A small motor turns a toy quadcopter's propeller through one pair of gears, and this is the driving one.

- The driven wheel is acetal: 56 teeth, module 0.3, 20 degrees, profile shift -0.4. Its axis is 9.93 mm from the motor's, and its teeth lie 2 to 4 mm below the motor's face.
- The propeller turns once for 5.6 turns of the motor.
- Motor shaft: 1.0 mm, knurled, 5.2 mm long from the motor's face.
- Motor and gear go in together through a 4.5 mm hole in a plate 1 mm thick, directly under the motor's face.
- Torque 1.54 mN m at up to 26,300 rpm, beside a motor at 75 °C, without grease.
- It must run quietly and never slip on the shaft.
- 400,000 a year.

The ratio gives 56 / 5.6 = 10 teeth. So few teeth would be undercut at the root, so the profile is shifted outward by 0.4, which the wheel's opposite shift allows. The tip circle is then 3.84 mm and passes the 4.5 mm hole.

At a pitch radius of 1.5 mm the tooth force is 1.54 / 1.5 = 1.0 N. Over the 2 mm of common width that means about 1.0 / (2 × 0.3 × 0.3) = 6 MPa at the root, little enough for plastic. Nylon (PA6) runs quietly and dry against acetal, and injection moulding makes teeth and bore in one half of the mould, so they stay concentric.

The teeth are 3 mm wide and overlap the wheel by 0.5 mm on each side, which forgives an inexact press depth. A 0.8 mm hub lengthens the bore to 3.8 mm. The bore is 0.95 mm, so it presses onto the knurl, and the hub's end is countersunk 0.26 mm deep to start it straight, which leaves a grip of 3.5 mm.

The part in CadQuery (millimetres):

```python
"""Pinion. z = 0 is the teeth's lower end, 4.5 mm below the motor's face; the hub points up, toward the motor."""

import math
import cadquery as cq

MODULE = 0.3
PINION_TEETH = 10
PRESSURE_ANGLE = 20
SHIFT = 0.4
PINION_FACE = 3
PINION_HUB_D = 2.4
PINION_HUB_H = 0.8
PINION_BORE = 0.95


def teeth(count, shift, backlash=0.0):
    """The outline of an involute spur gear, with one tooth on +x."""
    pitch, alpha = MODULE * count / 2, math.radians(PRESSURE_ANGLE)
    base, tip, root = pitch * math.cos(alpha), pitch + MODULE * (1 + shift), pitch - MODULE * (1.25 - shift)
    start = max(base, root + 0.05)
    middle = (start + tip) / 2

    def flank(r, side, tooth):
        roll = math.acos(base / max(r, start))
        half = (MODULE * (math.pi / 2 + 2 * shift * math.tan(alpha)) - backlash) / (2 * pitch) + math.tan(alpha) - alpha - math.tan(roll) + roll
        angle = 2 * math.pi * tooth / count + side * half
        return r * math.cos(angle), r * math.sin(angle)

    outline = cq.Workplane("XY").moveTo(*flank(root, -1, 0))
    for k in range(count):
        outline = (
            outline.lineTo(*flank(start, -1, k))
            .threePointArc(flank(middle, -1, k), flank(tip, -1, k))
            .lineTo(*flank(tip, 1, k))
            .threePointArc(flank(middle, 1, k), flank(start, 1, k))
            .lineTo(*flank(root, 1, k))
        )
        if k < count - 1:
            outline = outline.lineTo(*flank(root, -1, k + 1))
    return outline.close()


result = (
    teeth(PINION_TEETH, SHIFT)
    .extrude(PINION_FACE)
    .faces(">Z")
    .workplane(origin=(0, 0, 0))
    .circle(PINION_HUB_D / 2)
    .extrude(PINION_HUB_H)
    .faces(">Z")
    .workplane(origin=(0, 0, 0))
    .cskHole(PINION_BORE, PINION_BORE + 0.3, 60)
)
```
